- Needed: 120 a year, two per aircraft, one in each lower corner of a folded sheet trough under a delivery helicopter.
- It gives the container's screws something to hold in, stiffens the corner and guides the battery as it is lowered in.
- Datum: y aft from the rotor mast; heights from the trough's inner floor; widths from the flank's inner face.
- Trough: floor from y -287 to 42, sheet 1.5 mm, inside bend radius 1.5 mm.
- Flank: seven 3.4 mm holes, 5.5 mm up, every 50 mm from y -276 to 24.
- Floor: two 5.5 mm holes for the container's M5 screws, 5 mm from the flank, at y -34 and 34.
- The battery's side stands 12 mm from the flank.
- Load: 280 N down on each M5 screw in a hard landing.

The sheet is too thin for M5 threads, so the rail is a solid bar that holds them. A 10 × 10 mm section of 6061 puts the thread in the middle of the bar, 5 mm from the flank, and leaves 2 mm beside the battery. It is sawn to 329 mm, the trough's length, so it stiffens the whole corner.

The M5 threads go right through: 10 mm, about 12 turns, for 280 N. That pull presses the rail onto the floor close to the bend, where the sheet is stiff. The seven M3 cross threads tie it to the flank, but don't share the 560 N evenly, since both M5 screws pull near the aft end. The aftmost, at y 24, takes the most: the pull at y 34 levers over it against the next one, 50 mm ahead, which without the floor's help makes 280 × 60 / 50 = 336 N. An M3 screw bears about 2,000 N in shear, and the hole in the 1.5 mm flank is pressed at 336 / (3 × 1.5) = 75 MPa, well below the 190 MPa at which 5052-H32 sheet yields.

A square edge would ride up on the bend. Both lower edges are therefore bevelled by 1.5 mm, and the rail lies flat in either corner. All holes are drilled and tapped in one jig.

The model, in build123d:

```python
"""Cargo rail."""

from functools import cache
from build123d import *

LEFT = (1, 0, 0)
STANDING = (Align.CENTER, Align.CENTER, Align.MIN)
SHEET_T = 1.5
KEEL_SPAN = (-287, 42)
KEEL_Z = 328
RAIL_W, RAIL_H, RAIL_BEVEL, RAIL_Z = 10, 10, 1.5, 335
RAIL_HOLES, CARGO_HOLES = [-276 + 50 * k for k in range(7)], (-34, 34)  # the container hangs under the mast


def peg(at, way, d, length, mode=Mode.ADD):
    add(Solid.make_cylinder(d / 2, length, Plane(origin=at, z_dir=way)), mode=mode)


def drilled(at, way, d, depth):
    peg(at, way, d, depth, Mode.SUBTRACT)


KEEL_Y, KEEL_L = sum(KEEL_SPAN) / 2, KEEL_SPAN[1] - KEEL_SPAN[0]


@cache
def make_cargo_rail():
    """Stiffens the keel's corner, guides the battery and takes the container's M5 screws. It lies on the keel's floor, bevelled to clear the bend.

    The origin is the middle of its underside, at y -122.5 from the mast and 5 mm from the flank; KEEL_Z and RAIL_Z are heights above the ground."""
    with BuildPart() as part:
        Box(RAIL_W, KEEL_L, RAIL_H, align=STANDING)
        chamfer(part.edges().filter_by(Axis.Y).group_by(Axis.Z)[0], RAIL_BEVEL)
        for y in RAIL_HOLES:
            drilled((-RAIL_W / 2, y - KEEL_Y, RAIL_Z - KEEL_Z - SHEET_T), LEFT, 3, RAIL_W)
        with Locations(*((0, y - KEEL_Y) for y in CARGO_HOLES)):
            Hole(2.5)
    return part.part


result = make_cargo_rail()
```
